- Two of these on the tail of a 319 kg tracked robot take a towing bridle or a lashing.
- Shackle: 16 mm pin, 21 mm jaw, often fitted with gloves on.
- Tail plate: upright, 3 mm mild steel. Measured from the eye's centre height, it is flat for 43 mm below and more than 100 mm above. The hull's side wall meets it 27 mm outboard of the eye's middle plane.
- A tailboard above stands 47 mm behind the plate; the eye mustn't stick out past it.
- Pull: allow 950 N on each eye, straight back, when the unladen robot is drawn up a 30 degree ramp.
- Mud, rain and hosing.
- Quantity: 120 a year.

The eye itself is lightly loaded; the thin plate behind it is what needs care. I therefore stand the eye upright and give it a base 76 mm tall, which spreads the pull. The side wall is 21 mm from the eye's face, so about 118 mm of plate bends with 950 N x 21 mm = 20 N m, or 110 MPa.

It is laser cut from 12.7 mm S355 and welded on. That thickness leaves 8 mm of play in the shackle's jaw. The 22 mm hole lets a 16 mm pin in easily with gloves.

The hole lies 24 mm behind the plate, with 11 mm of steel round it, so the eye reaches 46 mm and stays inside the tailboard's face. The section beside the hole is 2 x 11 x 12.7 = 279 mm², which 950 N loads to 3.4 MPa. Straight flanks run from the base to the round end.

The part in CadQuery (millimetres):

```python
"""Tow eye, drawn lying on its side: the tail plate's outer face is at x = 0, -x points backward, and y is the height from the eye's centre."""

import math
import cadquery as cq

SLAB = 12.7
TOW_REACH = 24
TOW_D = 22


def polar(start, length, angle):
    return (start[0] + length * math.cos(math.radians(angle)), start[1] + length * math.sin(math.radians(angle)))


# where the line from the plate's upper corner touches the boss
touch = math.degrees(math.atan2(38, TOW_REACH) + math.acos(TOW_D / math.hypot(TOW_REACH, 38)))
x, y = polar((-TOW_REACH, 0), TOW_D, touch)

eye = (
    cq.Workplane("XY")
    .moveTo(0, -38)
    .lineTo(0, 38)
    .lineTo(x, y)
    .threePointArc((-TOW_REACH - TOW_D, 0), (x, -y))
    .close()
    .moveTo(-TOW_REACH, 0)
    .circle(TOW_D / 2)
    .extrude(SLAB / 2, both=True)
)

result = eye
```
